A 10.5 kg crawler pulls its tether through wet, greasy sewer pipes of 120 to 400 mm bore, and this is the part that grips. It covers a stainless hub 56 mm in diameter, from 24.5 to 47 mm off the crawler's middle plane. The body's flank lies at 23 mm, and its swelling ends 48 mm from the axle. Each of the four wheels bears 26 N, and one alone may push with 100 N when it climbs a joint. Sand, oil and sewage are constant; 600 a year.

In a round pipe a wheel touches with its outer shoulder, not with its flat. The shoulder therefore has a radius of 14, which covers 58 degrees. A 120 mm pipe meets it at about 43 degrees and a 400 mm pipe at 10, so no edge ever carries the crawler.

The diameter is 90, which leaves 3 mm to the body's swelling. Twenty-four ribs, parted by gaps of 4.4 mm, stand 4.5 mm above a closed carcass. They bite through grease, and the gaps run out over the side, so dirt can leave.

NBR stands oil and fat. It is compression-moulded and vulcanised straight onto the hub in a simple form. The bond carries 100 × 45 / 28 = 161 N on 3,960 mm², only 0.04 MPa, so the hub needs no teeth or pins.

CAD program (FreeCAD, mm):

```python
"""Tyre."""

import math

import FreeCAD as App
import Part
from FreeCAD import Vector

WHEEL_D, HUB_D = 90, 56
WHEEL_IN, WHEEL_OUT = 24.5, 51
RIBS, RIB_GAP = 24, 4.4
ORIGIN, Z = Vector(0, 0, 0), Vector(0, 0, 1)


def outline(corners):
    """A closed face through corners (radius, height). A third number rounds the corner."""
    points, runs = [Vector(c[0], 0, c[1]) for c in corners], []
    for k, corner in enumerate(corners):
        here, size = points[k], corner[2] if len(corner) > 2 else 0
        back = (points[k - 1] - here).normalize()
        on = (points[(k + 1) % len(points)] - here).normalize()
        half = back.getAngle(on) / 2
        reach = size / math.tan(half)
        crown = here + (back + on).normalize() * (size / math.sin(half) - size) if size > 0 else None
        runs.append((here + back * reach, crown, here + on * reach))
    edges = []
    for (start, crown, end), (following, _, _) in zip(runs, runs[1:] + runs[:1]):
        if crown is not None:
            edges.append(Part.Arc(start, crown, end).toShape())
        if (following - end).Length > 1e-6:
            edges.append(Part.LineSegment(end, following).toShape())
    return Part.Face(Part.Wire(edges))


def turn(corners):
    """Revolves a half section of (radius, height) about Z."""
    return outline(corners).revolve(ORIGIN, Z, 360)


r, hub = WHEEL_D / 2, HUB_D / 2
tyre = turn([(hub, WHEEL_IN), (r, WHEEL_IN, 1.5), (r, 39, 14), (32, 47, 3), (hub, 47)])
tyre = tyre.rotated(ORIGIN, Z, 180 / RIBS)  # the seam falls in a gap between ribs

# the carcass under the ribs
carcass = turn([(hub, WHEEL_IN), (r - 4.5, WHEEL_IN), (r - 4.5, 37, 10), (30.5, 44.5), (hub, 44.5)])

gap = Part.makeBox(16, RIB_GAP, WHEEL_OUT - WHEEL_IN, Vector(38 - 16 / 2, -RIB_GAP / 2, WHEEL_IN))
gap = gap.rotated(ORIGIN, Z, 180 / RIBS).cut(carcass)
tyre = tyre.cut([gap.rotated(ORIGIN, Z, k * 360 / RIBS) for k in range(RIBS)])

result = tyre
Part.show(result)
```
